Two taper roller bearings on a gearbox's input shaft get their play from the distance between their inner rings. Something has to hold that distance while a nut clamps the stack with an estimated 17 kN.

The journal is 35.02 across. The rings' facing ends are 22.10 apart in a typical box, and each box is gauged and differs a little. Bought shim rings, 35 x 45, fill part of the gap, with 0.5 as the usual pack, but they only come in 0.05 steps and we need the total right to the nearest 0.01. The rings' end faces are about 45 across, and the housing round them has a 62 bore. Hot oil, 1,500 rpm. One per box, 600 a year.

The shim rings do the coarse steps, so this part has to supply the fine ones. I make it in five lengths, 21.58 to 21.62 in steps of 0.01, a fifth of each lot to each. The middle one, 21.60, is drawn: with a 0.5 ring it makes 22.10.

It is a plain tube of C45, 42 outside and 35.2 inside. The bore slips over the journal with 0.18 to spare, and the outside stays within the bearing rings' faces. Under 17 kN the ends, less their 0.3 chamfers, see about 50 MPa, and the tube shortens by only 0.004.

It is parted from tube and tumbled, and both faces are ground parallel last, since a tilted face would cock the bearing. The chamfers keep burrs out of the stack.

The part in CadQuery (millimetres):

```python
"""Spacer."""

import cadquery as cq

CONE_W = 17
INNER_CONE = 61
ARBOR_CONE = 117
CONE_FIT, SWELL = 0.02, 1.6  # the fit as drawn; a cone's race swells, and takes that many times its fit from the play
INPUT_PLAY, NUT_SQUEEZE = 0.03, 0.006  # the play aimed at, cold; what the tight nut shortens the stack by
ALLOWANCE = round(2 * SWELL * CONE_FIT + NUT_SQUEEZE + INPUT_PLAY, 2)
OUTER_CONE = ARBOR_CONE + ALLOWANCE
SPACER_D = 42
SPACER_BORE = 35.2
SHIM_RING_T = 0.5
SPACER_L = OUTER_CONE - INNER_CONE - 2 * CONE_W - SHIM_RING_T

result = (
    cq.Workplane("XY")
    .circle(SPACER_D / 2)
    .circle(SPACER_BORE / 2)
    .extrude(SPACER_L)
    .faces("|Z")
    .edges()
    .chamfer(0.3)
)
```
